Water must not pass between a plastic button surround and the painted steel cover it sits on. The assembly is rated IP65, for rooms up to 40 °C.

- The surround has a recess 32.6 × 41 and 1.3 deep, closed by the flat cover.
- In the middle of the recess a cup of 26.2 × 35.4 passes through the cover.
- The cover's cut-out is 26.5 × 35.7, with 9 wide notches in the middle of each side, reaching 29.2 × 38.4.
- Four windows, 9 × 1.3, open through the surround right beside the cup, so water reaches the seal from the front there.
- A hand-fitted clip supplies the closing force, so the seal must be soft.
- Number needed: 40,000 a year.

Water can arrive through the windows as well as under the rim, so the seal must press on the cover and also grip the cup. Closed-cell EPDM foam does both at a low closing force, and a flat ring can be die cut from sheet.

At 2 mm thick it is squeezed to the recess's 1.3 mm, or 35%. The ring is 0.55 mm oversize on every side: 33.7 × 42.1 outside, with a 25.1 × 34.3 opening. It wedges against the recess's rim and hugs the cup, so water in a window cannot run down the cup into the cut-out.

The tight place is beside the notches. Between notch and recess edge the cover offers 1.7 mm of landing at the sides and only 1.3 mm at top and bottom. That band decides the IP65 test.

CAD program (CadQuery, mm):

```python
"""Bezel gasket. It also grips the cup, so that water in the slots gets no further."""

import cadquery as cq

CUP = (26.2, 35.4)
SEAL = (32.6, 41)
SEAL_T = 2
SEAL_GRIP = 0.55


def slab(size, z0, z1, r):
    return (
        cq.Workplane("XY", origin=(0, 0, z0))
        .rect(*size)
        .extrude(z1 - z0)
        .edges("|Z")
        .fillet(r)
    )


def grown(size, by):
    return (size[0] + 2 * by, size[1] + 2 * by)


result = slab(grown(SEAL, SEAL_GRIP), 0, SEAL_T, r=2).cut(
    slab(grown(CUP, -SEAL_GRIP), 0, SEAL_T, r=1)
)
```
